Carries one 24 V circuit through a light module, from a fixed contact below to a new contact for the module above, one place further clockwise.

Datum: module axis at its lower rim; z up, x outward through the lower contact, y anticlockwise. x′ and y′ are the same axes turned 60° clockwise.

- Lower contact: level 0.8 mm wire along y at x = 16, z = 6.7; to be pressed outward with 1 to 3 N.
- Floor, z = 11.2 to 13: slot 1 by 3.6 mm at x = 15.95 in the top face, flaring downward by 9° a side so that the wire can rock on its upper inner edge.
- Board, z = 57.5 to 59.1: open notch 1.2 mm wide at x′ = 16, y′ = 8.85; 1 mm solder hole at x′ = 16, y′ = −5.5.
- New contact: level at x′ = 16, z = 63.7, from y′ = −2 to 7; it takes 3.5 N outward. A wall of 18.7 mm radius stands behind.
- 50 mA; 480,000 a year.

At this count I want one piece with no joints, so the circuit is a single 0.8 mm phosphor bronze wire, tinned, formed on a CNC bender with a 1.2 mm radius throughout.

The lower end is a U that hangs through the floor's slot. It is set 0.65 mm into the contact's path, and the riser above the slot bends with it, which keeps the force soft. A 3 mm flag on the U's free end carries the wire until it is soldered. If the flag lay flat on the floor, the bend into it would cut 0.2 mm into the end of the slot. So the flag stands 0.3 mm higher, at z = 13.7, and the wire hangs by that bend on the slot's edge.

From 17 mm up, the riser slants round to the next place. It straightens at 45.5 mm, and from there runs vertically through the board's notch. The notch is open at the edge, so the wire is laid in from the side and never threaded.

Above the board it turns into a level leg, the new contact, and then down into the solder hole. The corner at the riser leans on the wall, which takes the push from the module above.

CAD program (CadQuery, mm):

```python
"""Through wire."""

import math

import cadquery as cq

PITCH = 57
PLATE_TOP = 13
LED_BOARD_Z = 57.5
PLACE_STEP = 60
WIRE_D = 0.8
BEND_R = 1.2
PRELOAD = 0.65
TAIL = 1.2
LEG_X = 16
LEG_Z = 6.7
LEG_END = 5.5
RISER_Y = 8.85
RISER_L = 12
LOOP_Z = 4.3
KINK_Z = 17
FLAG_L = 3
FLAG_LIFT = 0.3  # keeps the flag's bend clear of the slot's end
LOOP_X = LEG_X - WIRE_D + PRELOAD
FLAG_Z = PLATE_TOP + WIRE_D / 2 + FLAG_LIFT
LOOP = [(LOOP_X, BEND_R + FLAG_L, FLAG_Z), (LOOP_X, BEND_R, FLAG_Z), (LOOP_X, BEND_R, LOOP_Z),
        (LOOP_X, -BEND_R, LOOP_Z), (LOOP_X, -BEND_R, KINK_Z)]
LEG = [(LEG_X, RISER_Y, LED_BOARD_Z - RISER_L), (LEG_X, RISER_Y, PITCH + LEG_Z),
       (LEG_X, -LEG_END, PITCH + LEG_Z), (LEG_X, -LEG_END, LED_BOARD_Z - TAIL)]
LEG_PLACE = cq.Location((0, 0, 0), (0, 0, 1), -PLACE_STEP)
THROUGH_WIRE = LOOP + [(LEG_PLACE * cq.Location(p)).toTuple()[0] for p in LEG]


def wire_path(corners):
    """The centre line; the two corners of a loop leave no straight between them."""
    points = [cq.Vector(*p) for p in corners]
    edges = []
    start = points[0]
    for before, corner, after in zip(points, points[1:], points[2:]):
        u = (corner - before).normalized()
        v = (after - corner).normalized()
        half = u.getAngle(v) / 2
        setback = BEND_R * math.tan(half)
        bend_start = corner - u * setback
        bend_mid = corner + (v - u).normalized() * (BEND_R / math.cos(half) - BEND_R)
        bend_end = corner + v * setback
        if (bend_start - start).Length > 0.01:
            edges.append(cq.Edge.makeLine(start, bend_start))
        edges.append(cq.Edge.makeThreePointArc(bend_start, bend_mid, bend_end))
        start = bend_end
    edges.append(cq.Edge.makeLine(start, points[-1]))
    return cq.Wire.assembleEdges(edges)


corners = THROUGH_WIRE

result = (
    cq.Workplane(cq.Plane(origin=corners[0], normal=cq.Vector(*corners[1]) - cq.Vector(*corners[0])))
    .circle(WIRE_D / 2)
    .sweep(wire_path(corners))
)
```
